- A prone patient's chin rests on this for hours during surgery.
- It lines a hard rest, 50 mm long and 132 mm wide with round ends, whose top is 132 mm above the deck. Its top edge is bevelled by 7 mm.
- The rest has a spherical hollow of 47 mm radius. The centre is 134 mm above the deck and 28 mm headward of the rest's middle, so the hollow is open toward the head.
- Load: about 15 N, the chin's share of the head.
- No hard edge may touch skin, and the mouth side stays free for a breathing mask.
- Contact with skin, moisture and disinfectant.
- 40 a year, replaced when worn.

The hard rest already gives the shape, so the pad is an even lining: a foam shell 6 mm thick, with 47 mm radius outside and 41 mm inside about the same centre. Pressed between a dished cup and a plunger, it comes out curved and lies in the hollow without wrinkles, which a flat sheet would not.

It is trimmed to the rest's own outline, which leaves the head side open for the mask.

A cup alone, ending 1 mm over the rest, would not keep hard edges off the skin. A jaw can press so low a lip flat, and the skin then lies on the hard rim. Beside the hollow, up to 28 mm of the rest's top, bevel included, would also stay bare at each side. So a brim of the same 6 mm foam, pressed in one piece with the cup, covers the rim and the bevel out to the rest's edge. Its top is 138 mm above the deck.

Seen from above, the cup offers about 2,400 mm². The 15 N then press with roughly 6 kPa on average. For long operations that needs testing on skin.

CAD program (CadQuery, mm):

```python
"""Chin pad."""

import cadquery as cq

CHIN = (50, 132, 132)
CHIN_DISH = ((-28, 0, 134), 47, 6)
BEVELS = (7, 4.5)  # of the rest's top edge, and of the brim's, which keeps the foam 6 thick over it


def slab(size, z):
    """A slab with round ends, long in y, between two heights."""
    return (
        cq.Workplane("XY")
        .workplane(offset=z[0])
        .slot2D(size[1], size[0], 90)
        .extrude(z[1] - z[0])
    )


size = CHIN
dish = CHIN_DISH

centre, radius, thick = dish

# the hard rest, 1 larger at the sides and below for a clean cut
rest = (
    slab((size[0] + 2, size[1] + 2), (-1, size[2]))
    .faces(">Z")
    .edges()
    .chamfer(BEVELS[0] + 1)
    .cut(cq.Workplane("XY", origin=centre).sphere(radius))
)

# cup and brim in one
part = (
    slab(size[:2], (0, size[2] + thick))
    .faces(">Z")
    .edges()
    .chamfer(BEVELS[1])
    .cut(cq.Workplane("XY", origin=centre).sphere(radius - thick))
    .cut(rest)
)

result = part
```
